The upper frame of a self-levelling harvester pitches on a fixed shaft 39.9 mm in diameter, held at each end under a 100 mm square steel tube that runs across the machine. Design the holder for one end; 50 are needed a year. Put the datum at the shaft's centre, x forward, z up. The tube's underside is at z = 60 and spans x = -40 to 60, including corners rounded to 20 mm. Along the shaft, the bearing ends 117.5 mm from the machine's middle and the next plate begins at 147 mm; an 8 mm end cap must fit between holder and plate. With the levelling cylinders stalled, the shaft presses on the holder with up to 100 kN, forward and 40° to 63° downward. The shaft must not turn in it.

A thick plate welded edge-on under the tube carries this load directly. It is cut from 20 mm S355, standing 118 to 138 mm from the middle, which leaves room for the end cap.

The outline runs from a root 90 mm wide to a 46 mm radius round the shaft. The root is the critical section. At 40° the load's parts are 77 kN forward and 64 kN down, and make 5.2 kN m there: 194 MPa of bending and 36 MPa of pull, about 230 MPa against a yield of 345 at this thickness.

That counts on a weld over all 90 mm, but the tube's flat is only 60 mm wide, and the ends of a straight root would stand up to 6.8 mm off its rounded corners. On 60 mm alone the stress would be about 490 MPa, well past yield. So both ends of the root rise about 7 mm and follow the 20 mm corners, and the whole root gets a full-penetration weld. The plate goes up from below, and is welded before the next plate is, as no torch fits into the 9 mm between them.

The laser cuts the hole at 40.3 mm, so the shaft slides in. An M10 hole, drilled and tapped up from the lowest point, takes a set screw that keeps the shaft from turning. It halves the section there, but the load never points straight down.

The model, in FreeCAD:

```python
"""Pitch pivot lug. Hangs under the square tube, and holds the pitch shaft, whose centre lies at x = -190, z = -42 here; y = 0 is the middle of the plate."""

import math
import FreeCAD as App
import Part
from FreeCAD import Vector


def cos(angle):
    return math.cos(math.radians(angle))


def sin(angle):
    return math.sin(math.radians(angle))


SHAFT = 40  # nominal diameter
CUT_PLAY = 0.3
PITCH_PIVOT = (-190, -42)
LUG_T = 20
TUBE_AT, TUBE_SIZE, TUBE_R = (-180, 68), 100, 20  # the square tube's middle, width and corner radius
PITCH_PIVOT_LUG_OUTLINE = [(-225, 25, 0), (*PITCH_PIVOT, 46), (-135, 25, 0)]  # reaches 7 above the tube's underside, which is cut out of it
PITCH_PIVOT_LUG_HOLES = [PITCH_PIVOT]


def closed(corners):
    """A face from (start, middle, end) arcs and (point,) corners, joined by straight lines."""
    edges = []
    for here, after in zip(corners, corners[1:] + corners[:1]):
        if len(here) == 3:
            edges.append(Part.Arc(*here).toShape())
        if (here[-1] - after[0]).Length > 1e-5:
            edges.append(Part.LineSegment(here[-1], after[0]).toShape())
    return Part.Face(Part.Wire(edges))


def wraps(circles):
    """For a line drawn taut anticlockwise round (u, v, r): the headings at which it meets and leaves each. A negative r is passed on its other side."""
    headings = []
    for a, b in zip(circles, circles[1:] + circles[:1]):
        du, dv = b[0] - a[0], b[1] - a[1]
        headings.append(math.degrees(math.atan2(dv, du) - math.asin((b[2] - a[2]) / math.hypot(du, dv))))
    return [(h0, h0 + (h1 - h0) % 360 if c[2] > 0 else h0 - (h0 - h1) % 360) for c, h0, h1 in zip(circles, headings[-1:] + headings, headings)]


def on_wheel(circle, heading):
    return Vector(circle[0] + circle[2] * sin(heading), 0, circle[1] - circle[2] * cos(heading))


def lobes(circles):
    """The outline taut round circles (u, v, r), anticlockwise; r = 0 is a corner."""
    return closed([tuple(on_wheel(c, h) for h in (a, (a + b) / 2, b)) if c[2] else (Vector(c[0], 0, c[1]),) for c, (a, b) in zip(circles, wraps(circles))])


outline = lobes(PITCH_PIVOT_LUG_OUTLINE)
outline.translate(Vector(0, LUG_T / 2, 0))
part = outline.extrude(Vector(0, -LUG_T, 0))

# the root follows the tube's corners, for a weld over its full width
tube = Part.makeBox(TUBE_SIZE, 2 * LUG_T, TUBE_SIZE, Vector(TUBE_AT[0] - TUBE_SIZE / 2, -LUG_T, TUBE_AT[1] - TUBE_SIZE / 2))
tube = tube.makeFillet(TUBE_R, [e for e in tube.Edges if abs(e.CenterOfMass.y) < 1e-3])
part = part.cut(tube)

for x, z in PITCH_PIVOT_LUG_HOLES:
    part = part.cut(Part.makeCylinder((SHAFT + CUT_PLAY) / 2, 2 * LUG_T, Vector(x, -LUG_T, z), Vector(0, 1, 0)))

part = part.cut(Part.makeCylinder(10 / 2, 2 * SHAFT, Vector(PITCH_PIVOT[0], 0, PITCH_PIVOT[1] - 2 * SHAFT)))

result = part.removeSplitter()
Part.show(result)
```
